Where a robot's upper arm meets its elbow, eight M4 countersunk screws sit in a ring round the joint. They need a cover that keeps dirt and splashes out and looks tidy. The screws lie in a groove 68 mm across and 11 mm wide, between shoulders 70 mm across. Their countersinks are 9.4 mm wide, centred in the groove, with the heads 0.2 mm below its floor. The cover goes on after the arm is built and must come off for service, passing over the joints beyond without taking them apart. 300 a year.

Since it must pass over complete joints and still close on a 68 mm groove, this has to be a closed ring that stretches a long way: silicone. A plain ring needs no mould, so I cut it from extruded tube, and its length along the tube is the only size left to the shop.

It is 11 mm wide to fill the groove, which covers the countersinks with 0.8 mm to spare on each side. The free bore is 66.8 mm, so on the 68 mm floor it stays stretched by 1.8% and grips without glue.

The wall is 1.6 mm in a groove 1 mm deep. Once on, the band stands about half a millimetre proud, so a fingertip can find it and roll it off.

CAD program (OpenSCAD, mm):

```openscad
// Neck band.

$fn = 180;

BAND_WALL = 1;
BAND_STRETCH = 1.2;

// The side port: outside and the band over its radial screws
d = 70;
band = 11;
neck = d - 2 * BAND_WALL;

eps = 0.01;

module sleeve(outer, inner, low, high) {
    translate([0, 0, low])
        difference() {
            cylinder(d = outer, h = high - low);
            translate([0, 0, -eps])
                cylinder(d = inner, h = high - low + 2 * eps);
        }
}

sleeve(d, neck - BAND_STRETCH, -band, 0);
```
